Behind a 684 x 1,080 mm opening in an air shower's 1.0 mm chamber wall, this frame takes a flush nozzle panel of 680 x 1,076 mm and must let a 610 mm square filter through, centred on the opening. The panel's ten M5 screws lie at 330 mm left and right of centre, at heights of ±176 and ±528, and on the centreline at ±528; its gasket is 12 mm wide, lies inside the screws and needs a seat 10 mm behind the wall's face, while air pushes the panel out with up to 700 Pa. Unscrewed, the panel, about 11 kg, must hang from two hooks near its upper corners, each 27 mm tall with a 6 mm nose and lifted by 8 mm to come free; production is 800 a year, and the frame is welded to the wall and painted with its case, after which a bead of sealant all round closes its corners and its joint with the wall.

The frame is a seat, a screw flange and a coat hook in one, so I cut and fold it from a single 1.5 mm galvanised sheet. It is a shallow tray of 687 x 1,083 mm whose 10.5 mm sides stand against the wall's back and line up with the opening.

Its window is 626 x 1,022 mm, which passes the filter with 8 mm at each side and leaves a rim for gasket and screws. Ten 7.1 mm holes take pressed-in standoffs; at 700 Pa the air adds about 700 x 0.65 x 1.046 / 10 = 48 N to the gasket's push on each.

Two ledges, 12 mm long and 10 high, reach into the window for the hooks. Between them only 602 mm is free, so they sit near the top, and the filter passes through the 980 mm below. The 32 mm above them takes 21 mm of hook and 8 mm of lift. With 55 N at its tip, a ledge sees 6 x 55 x 12 / (1.5 x 10²) = 26 MPa.

The model, in build123d:

```python
"""Panel recess. The origin lies in the middle of the opening, on the frame's back, 11.5 mm behind the wall's face; y points up and z into the chamber."""

from build123d import *

SHEET = 1.0
STOUT = 1.5
STANDOFF = {3: 4.2, 4: 7.1, 5: 7.1}  # holes for self-clinching standoffs


def grid(xs, ys):
    return [(x, y) for x in xs for y in ys]


def row(pitch, count, middle=0):
    return [middle + pitch * (k - (count - 1) / 2) for k in range(count)]


def border(size, counts=(2, 2), middle=(0, 0)):
    """Evenly spaced spots round a rectangle."""
    xs, ys = (row(s / (n - 1), n, m) for s, n, m in zip(size, counts, middle))
    return [(x, y) for x, y in grid(xs, ys) if x in (xs[0], xs[-1]) or y in (ys[0], ys[-1])]


def grown(size, by):
    return size[0] + 2 * by, size[1] + 2 * by


WALL_TOP = 1680
BLOWER_DECK, UPPER_DECK = 590, 1690  # floor and ceiling of the filter bays
BAY_Y = (BLOWER_DECK + UPPER_DECK) / 2
PAN_GAP = 2
RECESS, RECESS_RIM, PAN_SCREW_INSET = 10, 27, 10
GASKET_CORNER = 3
LEDGE = (12, 10)
LEDGE_DROP = 32
PANEL = (680, 2 * (WALL_TOP - BAY_Y - PAN_GAP))
PANEL_SCREWS = border(grown(PANEL, -PAN_SCREW_INSET), (3, 4))
MIDDLE = [(0, 0)]


def folded(path, t, radii):
    """The section of a strip that is folded along path, with the metal on its left; radii: inside, one for all corners or one for each."""
    points = [Vector(p) for p in path]
    ways = [(b - a).normalized() for a, b in zip(points, points[1:])]
    lefts = [Vector(-w.Y, w.X) for w in ways]
    far = [p + (a + b) * (t / (1 + a.dot(b))) for p, a, b in zip(points, lefts[:1] + lefts, lefts + lefts[-1:])]
    turns_left = [a.cross(b).Z > 0 for a, b in zip(ways, ways[1:])]
    radii = radii if isinstance(radii, tuple) else [radii] * len(turns_left)
    with BuildSketch() as section:
        with BuildLine():
            FilletPolyline(points, radius=[r + t * left for r, left in zip(radii, turns_left)])
            FilletPolyline(far, radius=[r + t * (not left) for r, left in zip(radii, turns_left)])
            Line(points[0], far[0])
            Line(points[-1], far[-1])
        make_face()
    return section.sketch


def channel(wide, high, t, r, lip=0):
    path = [(-wide / 2, high), (-wide / 2, 0), (wide / 2, 0), (wide / 2, high)]
    return folded([(lip - wide / 2, high), *path, (wide / 2 - lip, high)] if lip else path, t, r)


def along_x(section, length):
    extrude(Plane.YZ * section, length / 2, both=True)


def along_y(section, length):
    extrude(Plane.XZ * section, length / 2, both=True)


def tray(size, high, t, r):
    """A pan on z = 0 with four flanges and relieved corners."""
    floor = grown(size, -r - t)
    along_y(channel(size[0], high, t, r), floor[1])
    along_x(channel(size[1], high, t, r), floor[0])


def holes(d, spots=MIDDLE, on=Plane.XY, reach=5):
    with Locations(*[on.location * Pos(*spot) for spot in spots]):
        Cylinder(d / 2, 2 * reach, mode=Mode.SUBTRACT)


size = PANEL
screws = PANEL_SCREWS

window = grown(size, -RECESS_RIM)
with BuildPart() as frame:
    tray(grown(size, PAN_GAP + STOUT), RECESS + STOUT - SHEET, STOUT, STOUT)
    with BuildSketch():
        RectangleRounded(*window, GASKET_CORNER)
        with Locations(*grid(row(window[0], 2), [(window[1] - LEDGE[1]) / 2 - LEDGE_DROP])):
            RectangleRounded(2 * LEDGE[0], LEDGE[1], 2, mode=Mode.SUBTRACT)
    extrude(amount=STOUT, mode=Mode.SUBTRACT)
    holes(STANDOFF[5], screws)

result = frame.part
```
